This housing carries a small air gripper's two pistons and two swinging jaws. Heights run from the pistons' common axis, widths from the centre line.

- Pistons: 20 mm bore, driven apart at up to 7 bar. Seals (free lip 20.5 mm) travel out to 11.1 mm.
- Jaws: 12 mm thick, on 4 x 20 pins at ±10.5, 18.5 up. Tails enter the bore beyond ±14 and rest there when open. Heels land near the centre, 30.8 up, with 350 N.
- Springs: 7.8 mm outside, 65 N, inner ends at ±0.6, 25.9 up.
- Two flush covers, 1.5 mm thick: triangles with 2.1 mm corner radii centred on both pins and 10.5 below their midpoint. M2.5 screw 1 below the midpoint.
- Mounting: 20 mm clamp, 24 long; M17 x 1 nut; G1/8 air at that end. Also, on one face, two M5 screws 20 apart with an 8 mm wide M5 fitting between.
- 800 a year.

The clamp, cylinder and pivots must stay in line, so I make them one piece of 6061-T6: sawn from bar, shank turned, block milled, then anodised. Block thickness is 24 mm, which leaves about 2 mm of wall at the bore.

Two slots 12.15 mm wide take the jaws and leave a 9 mm web between them. The web holds both spring seats, with 1.2 mm between their floors, and its top stops the heels. A roof over the bore ends at 14 mm, where the open tails rest.

Beyond that the slots cut the bore open. It widens to 20.8 mm there, so a seal passes the edges untouched, and a 15° cone leads it into the full bore from 12.5 mm inward. The bore is finished after these cuts, to leave no burrs.

The M5 mounting holes are blind, because through threads would come within 0.5 mm of the cylinder. Pin holes are open from both faces, so pins can be pushed out.

The part in build123d (millimetres):

```python
"""Body, standing on its shank: z = 0 is the threaded end, and the pistons' common axis lies at z = 52."""

from math import radians, tan
from build123d import *

SHANK_D = 19.98  # 20 h9 seat for a standard end-of-arm clamp
SHANK_L = 24
SHANK_CHAMFER = 0.5
THREAD_D = 17
THREAD_L = 10
THREAD_CHAMFER = 0.8
RELIEF_D, RELIEF_W = 15.6, 1.5
BLOCK_W, BLOCK_T, CORNER, CORNER_BLEND = 35, 24, 1.8, 0.5
BLOCK_Z = THREAD_L + SHANK_L
SHOULDER_Z = BLOCK_Z + 37.3
BEVEL_Z = BLOCK_Z + 42
TOP_Z = SHOULDER_Z + 15
TOP_W, TOP_T, TOP_R = 20, 19, 5
EDGE, MOUTH = 0.3, 0.2  # chamfers: outer edges and lead-ins; rims of pockets and plain holes
BORE_D, BORE_Z = 20, BLOCK_Z + 18
ROOF_X = 14  # the jaw slot cuts the cylinder open from here out
LEAD_D, LEAD_ANGLE = 20.8, 15  # a seal's free lip passes the slot untouched, then a cone closes it all round
TRACK_X = ROOF_X - (LEAD_D - BORE_D) / 2 / tan(radians(LEAD_ANGLE))
ROOF_Z = BORE_Z + BORE_D / 2 + 2
JAW_T = 12
SLOT_W = JAW_T + 0.15  # anodising takes 0.035 of the play
SLOT_R = 2.1
WEB_W, WEB_Z = 9, TOP_Z - 3.5
PIVOT_X, PIVOT_Z = 10.5, BLOCK_Z + 36.5  # under the cover's corners
PIN_D, PIN_L = 4, 20  # ISO 8734 hardened dowel, m6 in H7
INLET_D = 9.728
INLET_L = 10
INLET_DRILL, INLET_DEPTH = 8.8, 32
FEED_D = 3.2
CROSS_D = 2.5  # from the front port to the feed
PORT_Z = BLOCK_Z + 5
M5 = 5
M5_DRILL = 4.2
PORT_THREAD_L, PORT_DEPTH = 8.7, 10  # M5 front port, below the face
PLUG_D = 8
PLUG_HEAD = 1
GASKET_T = 0.5
PORT_SEAT_D, PORT_SEAT_H = PLUG_D + 0.2, PLUG_HEAD + GASKET_T
MOUNT_PITCH, MOUNT_SINK = 20, 5.5
MOUNT_THREAD_L, MOUNT_DEPTH = 5.8, 7  # blind, to keep the cylinder's wall
COVER_R, COVER_GAP = 2.1, 0.25
COVER_T = 1.5
COVER_CORNERS = [(-PIVOT_X, 0), (0, -PIVOT_X), (PIVOT_X, 0)]
SCREW_DROP = 1
SCREW_D = 2.5
SCREW_DRILL = 2.05
SCREW_THREAD_L = 5.5
SCREW_DEPTH = 7
SPRING_ARM = 7.4
SPRING_Z = PIVOT_Z + SPRING_ARM
SEAT_D = 8.2
WEB_SEAT_X = 0.6
DRILL_POINT = 140
FRONT = Plane.XZ.offset(BLOCK_T / 2)
REAR = Plane((0, BLOCK_T / 2, 0), x_dir=(-1, 0, 0), z_dir=(0, 1, 0))
UPWARD, DOWNWARD = (Align.CENTER, Align.MIN), (Align.CENTER, Align.CENTER, Align.MAX)


def point_length(d):
    return d / 2 / tan(radians(DRILL_POINT / 2))


def stepped_hole(steps, mouth=0):
    """A hole down from z = 0 through steps of (diameter, depth), with a chamfered mouth and a drill's point."""
    outline, above = [(0, 0)], mouth
    if mouth:
        outline.append((steps[0][0] / 2 + mouth, 0))
    for d, depth in steps:
        outline += [(d / 2, -above), (d / 2, -depth)]
        above = depth
    with BuildPart(mode=Mode.PRIVATE) as hole:
        with BuildSketch(Plane.XZ):
            Polygon(*outline, (0, -depth - point_length(d)), align=None)
        revolve(axis=Axis.Z)
    return hole.part


def block_outline():
    with BuildSketch(Plane.XZ, mode=Mode.PRIVATE) as outline:
        half = [(BLOCK_W / 2, BLOCK_Z), (BLOCK_W / 2, SHOULDER_Z), (TOP_W / 2, TOP_Z)]
        Polygon(*half, *[(-x, z) for x, z in reversed(half)], align=None)
        fillet(outline.vertices().group_by(Axis.Y)[-1], TOP_R)
    return outline.sketch


def cover_outline(radius):
    with BuildSketch(mode=Mode.PRIVATE) as outline:
        Polygon(*COVER_CORNERS, align=None)
        offset(amount=radius)
    return outline.sketch


with BuildPart() as body:
    # Block, bevelled down to the thinner cheek tops
    extrude(block_outline(), BLOCK_T / 2, both=True)
    with BuildSketch(Plane.YZ):
        Polygon((-BLOCK_T / 2, BLOCK_Z), (BLOCK_T / 2, BLOCK_Z), (BLOCK_T / 2, BEVEL_Z),
                (0, BEVEL_Z + BLOCK_T / 2), (-BLOCK_T / 2, BEVEL_Z), align=None)
    extrude(amount=BLOCK_W, both=True, mode=Mode.INTERSECT)
    with BuildSketch() as plan:
        Rectangle(BLOCK_W, BLOCK_T)
        chamfer(plan.vertices(), CORNER)
        fillet(plan.vertices(), CORNER_BLEND)
    extrude(amount=TOP_Z, mode=Mode.INTERSECT)
    with BuildPart() as cheeks:
        extrude(block_outline(), TOP_T / 2, both=True)
        chamfer(cheeks.faces().filter_by(Axis.Y).edges(), EDGE)
    chamfer(body.faces().sort_by(Axis.Z)[0].edges(), EDGE)

    # Shank with its end thread and relief
    with BuildSketch(Plane.XZ):
        Polygon((0, 0), (THREAD_D / 2 - THREAD_CHAMFER, 0), (THREAD_D / 2, THREAD_CHAMFER),
                (THREAD_D / 2, THREAD_L - RELIEF_W), (RELIEF_D / 2, THREAD_L - RELIEF_W), (RELIEF_D / 2, THREAD_L),
                (SHANK_D / 2 - SHANK_CHAMFER, THREAD_L), (SHANK_D / 2, THREAD_L + SHANK_CHAMFER),
                (SHANK_D / 2, BLOCK_Z), (0, BLOCK_Z), align=None)
    revolve(axis=Axis.Z)

    # A jaw slot and a spring seat on each side of the web
    for side in (1, -1):
        flank = Plane((0, 0, 0), x_dir=(0, side, 0), z_dir=(side, 0, 0))
        with BuildSketch(flank.offset(WEB_W / 2)):
            with Locations((0, ROOF_Z)):
                RectangleRounded(SLOT_W, TOP_Z, SLOT_R, align=UPWARD)
        extrude(amount=BLOCK_W, mode=Mode.SUBTRACT)
        with BuildSketch(flank.offset(ROOF_X)):
            with Locations((0, BORE_Z)):
                Rectangle(SLOT_W, TOP_Z, align=UPWARD)
        extrude(amount=BLOCK_W, mode=Mode.SUBTRACT)
        with Locations(flank.offset(WEB_W / 2) * Pos(0, SPRING_Z)):
            Cylinder(SEAT_D / 2, WEB_W / 2 - WEB_SEAT_X, align=DOWNWARD, mode=Mode.SUBTRACT)
            Cone(SEAT_D / 2, SEAT_D / 2 + EDGE, EDGE, align=DOWNWARD, mode=Mode.SUBTRACT)

    # Cylinder, with a lead-in cone, a wider mouth and a chamfer at each end
    with BuildSketch(Plane.XY.offset(BORE_Z)):
        half = [(BLOCK_W / 2, 0), (BLOCK_W / 2, LEAD_D / 2 + EDGE), (BLOCK_W / 2 - EDGE, LEAD_D / 2),
                (ROOF_X, LEAD_D / 2), (TRACK_X, BORE_D / 2)]
        Polygon(*half, *[(-x, r) for x, r in reversed(half)], align=None)
    revolve(axis=Axis((0, 0, BORE_Z), (1, 0, 0)), mode=Mode.SUBTRACT)

    # The gap over the web
    with BuildSketch(Plane.YZ):
        with Locations((0, WEB_Z)):
            Rectangle(SLOT_W, TOP_Z, align=UPWARD)
    extrude(amount=BLOCK_W, both=True, mode=Mode.SUBTRACT)

    # Cover pockets with their screw and pin holes
    for face in (FRONT, REAR):
        with BuildSketch(face):
            with Locations((0, PIVOT_Z)):
                add(cover_outline(COVER_R + COVER_GAP))
        extrude(amount=-COVER_T, mode=Mode.SUBTRACT)
        outside = body.faces().sort_by(Axis(face.origin, face.z_dir))[-1]
        chamfer(outside.inner_wires()[0].edges(), MOUTH)
        with Locations(face * Pos(0, PIVOT_Z - SCREW_DROP, -COVER_T)):
            add(stepped_hole([(SCREW_D, SCREW_THREAD_L), (SCREW_DRILL, SCREW_DEPTH)], EDGE), mode=Mode.SUBTRACT)
        with Locations(*[face * Pos(x, PIVOT_Z, -COVER_T) for x in (-PIVOT_X, PIVOT_X)]):
            add(stepped_hole([(PIN_D, PIN_L / 2)], EDGE), mode=Mode.SUBTRACT)

    # Mounting holes
    with Locations(*[FRONT * Pos(side * MOUNT_PITCH / 2, PORT_Z) for side in (1, -1)]):
        add(stepped_hole([(M5, MOUNT_THREAD_L), (M5_DRILL, MOUNT_DEPTH)], (MOUNT_SINK - M5) / 2), mode=Mode.SUBTRACT)

    # Air ways: up the shank into the cylinder, and in from the front port
    with Locations(Rot(180, 0, 0)):
        add(stepped_hole([(INLET_D, INLET_L), (INLET_DRILL, INLET_DEPTH)], EDGE), mode=Mode.SUBTRACT)
        add(stepped_hole([(FEED_D, BORE_Z)]), mode=Mode.SUBTRACT)
    with Locations(FRONT * Pos(0, PORT_Z)):
        add(stepped_hole([(PORT_SEAT_D, PORT_SEAT_H), (M5, PORT_THREAD_L), (M5_DRILL, PORT_DEPTH)], MOUTH), mode=Mode.SUBTRACT)
        with Locations((0, 0, -PORT_SEAT_H)):
            Cone(M5 / 2, M5 / 2 + MOUTH, MOUTH, align=DOWNWARD, mode=Mode.SUBTRACT)
        add(stepped_hole([(CROSS_D, BLOCK_T / 2)]), mode=Mode.SUBTRACT)

result = body.part
```
